- Takes kneading torque from a bread maker's output dogs into the pan's hollow shaft.
- Datum: the washer face it rests on, z toward the machine.
- Shaft: 13.94 mm diameter with two flats 11.5 mm apart. An E-clip of 23 mm outside diameter holds the part down; its groove will be cut to suit.
- Machine: two opposite dogs push at radii 20 to 23 mm, between z = 10 and 17 mm.
- A second coupling, 37 mm across, turns on its own inside, from z = 6.8 mm up.
- The surrounding wall is 62 mm across inside.
- Load: 2.5 N·m at 300 rpm.
- Wet at times when the pan is washed; 180 °C.
- Yearly need: 50,000.

Two faces standing up from a flat hub can be bent from one sheet, so this is a pressing in 2 mm stainless 430: blanked and pierced flat, then formed in one stroke.

- **Tabs:** they start at radius 20 mm, 1.5 mm outside the inner coupling, and rise to z = 18 mm to cover the dogs' full height. They narrow toward the top, where the dogs need only 3 mm of width.
- **Strength:** 2.5 N·m on two tabs at radius 21.5 mm is 58 N each. Pushed 16 mm above the sheet's middle, a 7.5 × 2 mm root sees 186 MPa; 430 yields at about 260. A dart pressed across each bend stiffens it further.
- **Bends:** inside radius 2 mm, one thickness, with a round relief at the inner end so that the sheet does not tear.
- **Hole:** a double-D with 0.25 mm of play drops over the flats.

The wings reach 55 mm across, over 3 mm clear of the wall all round.

CAD program (FreeCAD, mm):

```python
"""Wing driver."""

from math import cos, radians, sin, sqrt

import FreeCAD as App
import Part
from FreeCAD import Vector

OUTER_BUSH = (14, 20, 16)
RUNNING = 0.06
DRIVE_AF = 11.5
JOURNAL_D = OUTER_BUSH[0] - RUNNING
DRIVER_T = 2
DRIVER_BEND_R = 2
DRIVER_HUB_D = 33.5
WING_R, WING_CENTRE = 19.2, (9, -2)
TAB_IN, TAB_OUT, TAB_TOP_OUT, TAB_H, TAB_KNEE = 20, 27.5, 23.5, 18, 7
DART_R, DART_AT = 2.8, 1.9  # stiffens the bend
BEND_Y = DRIVER_T / 2 + DRIVER_BEND_R  # where a wing starts to turn up into its tab
HOLE_PLAY = 0.25  # of punched holes on their flats


def double_d(diameter, across, height):
    flats = Part.makeBox(
        2 * diameter, across, height, Vector(-diameter, -across / 2, 0)
    )
    return Part.makeCylinder(diameter / 2, height).common(flats)


def driver_plate():
    """The flat part of the wing driver."""
    x, y = WING_CENTRE
    arc_start = Vector(x, y + WING_R, 0)
    arc_mid = Vector(x + WING_R * cos(radians(45)), y + WING_R * sin(radians(45)), 0)
    arc_end = Vector(TAB_OUT, y + sqrt(WING_R**2 - (TAB_OUT - x) ** 2), 0)
    outline = Part.Wire([
        Part.makePolygon([
            arc_end,
            Vector(TAB_OUT, BEND_Y, 0),
            Vector(0, BEND_Y, 0),
            Vector(0, DRIVER_HUB_D / 2, 0),
            arc_start,
        ]),
        Part.Arc(arc_start, arc_mid, arc_end).toShape(),
    ])
    wing = Part.Face(outline).extrude(Vector(0, 0, DRIVER_T))
    relief = TAB_IN - DRIVER_HUB_D / 2
    relief_x = TAB_IN - relief / 2
    plate = Part.makeCylinder(DRIVER_HUB_D / 2, DRIVER_T)
    plate = plate.fuse(wing)
    plate = plate.fuse(wing.rotated(Vector(0, 0, 0), Vector(0, 0, 1), 180))
    for px, py in [(relief_x, BEND_Y), (-relief_x, -BEND_Y)]:
        plate = plate.cut(Part.makeCylinder(relief / 2, DRIVER_T, Vector(px, py, 0)))
    bore = double_d(JOURNAL_D + HOLE_PLAY, DRIVE_AF + HOLE_PLAY, DRIVER_T)
    return plate.cut(bore).removeSplitter()


def tab_bend(start, end, height):
    """The sheet where it turns up into a tab, from x = start to end."""
    outer_r = DRIVER_BEND_R + DRIVER_T
    c = cos(radians(45))
    outer_low = Vector(start, BEND_Y, 0)
    outer_mid = Vector(start, BEND_Y - outer_r * c, outer_r - outer_r * c)
    outer_high = Vector(start, -DRIVER_T / 2, outer_r)
    inner_high = Vector(start, DRIVER_T / 2, outer_r)
    inner_mid = Vector(start, BEND_Y - DRIVER_BEND_R * c, outer_r - DRIVER_BEND_R * c)
    inner_low = Vector(start, BEND_Y, DRIVER_T)
    profile = Part.Wire([
        Part.Arc(outer_low, outer_mid, outer_high).toShape(),
        Part.makePolygon([
            outer_high,
            Vector(start, -DRIVER_T / 2, height),
            Vector(start, DRIVER_T / 2, height),
            inner_high,
        ]),
        Part.Arc(inner_high, inner_mid, inner_low).toShape(),
        Part.LineSegment(inner_low, outer_low).toShape(),
    ])
    return Part.Face(profile).extrude(Vector(end - start, 0, 0))


def dart(radius):
    """A rod that lies across the bend of a tab."""
    shift = DART_AT * cos(radians(45))
    centre = Vector((TAB_IN + TAB_OUT) / 2, shift - DRIVER_T / 2, shift)
    axis = Vector(0, -1, 1).normalize()
    return Part.makeCylinder(radius, 20, centre - axis * 10, axis)


def dart_rib():
    inside = Part.makeBox(
        TAB_OUT, TAB_H, TAB_H, Vector(TAB_IN, DRIVER_T / 2, DRIVER_T)
    )
    return dart(DART_R).common(inside)


side_points = [
    (TAB_IN, 0),
    (TAB_OUT, 0),
    (TAB_OUT, TAB_KNEE),
    (TAB_TOP_OUT, TAB_H),
    (TAB_IN, TAB_H),
    (TAB_IN, 0),
]
side = Part.Face(
    Part.makePolygon([Vector(x, -TAB_H, z) for x, z in side_points])
).extrude(Vector(0, 2 * TAB_H, 0))
top_corners = [
    e for e in side.Edges
    if e.BoundBox.ZMin > TAB_H - 0.01 and e.BoundBox.YLength > TAB_H
]
side = side.makeFillet(1, top_corners)

tab = (
    tab_bend(TAB_IN, TAB_OUT, TAB_H)
    .common(side)
    .fuse(dart_rib())
    .cut(dart(DART_R - DRIVER_T))
    .removeSplitter()
)
driver = (
    driver_plate()
    .fuse(tab)
    .fuse(tab.rotated(Vector(0, 0, 0), Vector(0, 0, 1), 180))
    .removeSplitter()
)

result = driver
Part.show(result)
```
